A handwheel sets the height of a cutter spindle through a worm, this wheel and a vertical lift screw. One turn of the worm must turn the screw by a twentieth.

The steel worm has one right-hand thread of module 2.5 on a 28 mm pitch diameter. Its axis crosses 39 mm from the screw's. Measured from the middle plane of the worm, the screw's 28 mm shoulder sits 10 mm above and the 30 mm washer of a thrust bearing 10 mm below; the wheel passes the lift force between them. The screw's journal is 16.97 mm across, with a 5 x 5 x 16 key set 3 mm deep. The greased case leaves a 62 mm round hollow.

Lifting takes 1,300 N. If someone forces the handwheel against the end stop with 50 N at 42 mm, the wheel sees 2.1 x 20 x 0.4 = 17 N m. Allow for 150 pieces a year.

Twenty teeth of module 2.5 give the 20:1 ratio and a 50 mm pitch circle, which with the worm's 28 mm makes the 39 mm between axes. The tips reach 55 mm, 3.5 mm clear of the case all round.

The teeth slide on a steel worm under hand load, so the wheel is CuSn12 bronze, turned and then hobbed. They lean by the worm's lead angle, atan(2.5 / 28) = 5.1 degrees. The face is 16 mm wide. At the end stop a tooth carries 17 / 0.025 = 680 N, and bends with about 680 / (16 x 2.5 x 0.32) = 53 MPa.

The hub is 20 mm long to fill the space between shoulder and bearing, and 30 mm across to cover the bearing's washer. Under the 28 mm shoulder the lift force presses with 1,300 / 377 mm² = 3.4 MPa. The 17 mm bore has a keyway 5 mm wide and 2.3 mm deep.

The part in CadQuery (millimetres):

```python
"""Worm wheel."""

import math
import cadquery as cq

JOURNAL = 17
MODULE = 2.5
WHEEL_TEETH = 20
WHEEL_FACE = 16
WHEEL_HUB = 20
WORM_D = 28
BACKLASH = 0.25
WHEEL_KEY, WHEEL_KEYWAY, WHEEL_HUB_D = (5, 5, 16, 3), 2.3, 30


def polar(r, angle):
    return r * math.cos(math.radians(angle)), r * math.sin(math.radians(angle))


pitch, pressure = MODULE * WHEEL_TEETH / 2, math.radians(20)
base, root, tip = pitch * math.cos(pressure), pitch - 1.25 * MODULE, pitch + MODULE
twist = math.degrees(WHEEL_FACE * MODULE / WORM_D / pitch)  # the teeth lean by the worm's lead angle


def half(r):
    angle = math.acos(min(base / r, 1))
    return math.degrees((math.pi * MODULE / 2 - BACKLASH) / (2 * pitch) + math.tan(pressure) - pressure - math.tan(angle) + angle)


flank = (base, (base + pitch) / 2, pitch, (pitch + tip) / 2, tip)

teeth = cq.Workplane("XY", origin=(0, 0, -WHEEL_FACE / 2)).moveTo(*polar(root, -twist / 2 - half(root)))
for k in range(WHEEL_TEETH):
    a = 360 * k / WHEEL_TEETH - twist / 2
    rising = [polar(r, a - half(r)) for r in flank]
    falling = [polar(r, a + half(r)) for r in reversed(flank)]
    teeth = (
        teeth.lineTo(*rising[0])
        .spline(rising[1:], includeCurrent=True)
        .threePointArc(polar(tip, a), falling[0])
        .spline(falling[1:], includeCurrent=True)
        .lineTo(*polar(root, a + half(root)))
        .threePointArc(
            polar(root, a + 180 / WHEEL_TEETH),
            polar(root, a + 360 / WHEEL_TEETH - half(root)),
        )
    )

wheel = teeth.close().twistExtrude(WHEEL_FACE, twist)
wheel = wheel.union(cq.Workplane("XY").circle(WHEEL_HUB_D / 2).extrude(WHEEL_HUB / 2, both=True))
wheel = wheel.cut(cq.Workplane("XY").circle(JOURNAL / 2).extrude(WHEEL_HUB / 2, both=True))
wheel = wheel.cut(
    cq.Workplane("XY").box(JOURNAL / 2 + WHEEL_KEYWAY, WHEEL_KEY[0], WHEEL_HUB, centered=(False, True, True))
)  # keyed hub 17

result = wheel
```
